In a rover's wheel drive, the thin steel cup of a strain wave reducer is screwed to the wheel's shaft through its bottom. Something must spread the screw heads' pressure on the inside of that bottom.

- Cup's boss: flat, 40 outside, bore 20; beyond it the wall is thin and must flex freely.
- Eight M4 cap screws on a 30 circle; heads 7 in diameter and 4 high.
- Peak torque 147 N m, carried by friction alone on the boss's other face, at a coefficient of 0.5.
- The motor shaft's end turns 10.5 above the boss; keep a gap to it.
- Greased and closed in; a loose piece would wreck the teeth.
- Eight a year.

Friction on a 15 mm radius needs 147 / (0.015 × 0.5) = 19.6 kN of clamp, or 2.5 kN from each screw. Eight loose washers could do that, but one dropped into the cup would ruin the reducer. A single ring cannot slip past the screws.

It covers exactly the boss, 40 mm outside, so it never touches the flexing wall. The 20.5 mm bore clears the boss's own. Less the eight 4.5 mm holes, about 800 mm² remain, and the clamp presses on them with 25 MPa.

Two millimetres of 304 stainless are enough to spread the heads. With the heads on top the stack is 6 mm high and leaves 4.5 mm to the turning shaft. The ring is laser-cut and tumbled, so that no burr holds it off the boss or comes loose in the grease.

CAD program (OpenSCAD, mm):

```openscad
// Wheel cup washer.

$fn = 96;

clear = 4.5;  // clearance hole for an M4 screw

// strain wave set 25
cup_boss = 40;
cup_bore = 20;
cup_boss_pcd = 30;

boss_screws = 8;
washer_t = 2;
eps = 0.01;

module drill(d, depth) {
    translate([0, 0, -eps])
        cylinder(d = d, h = depth + 2 * eps);
}

module flat_ring(outside, bore, thickness, pcd, count, hole) {
    difference() {
        cylinder(d = outside, h = thickness);
        drill(bore, thickness);
        for (k = [0 : count - 1])
            rotate([0, 0, 360 * k / count])
                translate([pcd / 2, 0, 0])
                    drill(hole, thickness);
    }
}

flat_ring(cup_boss, cup_bore + 0.5, washer_t, cup_boss_pcd, boss_screws, clear);
```
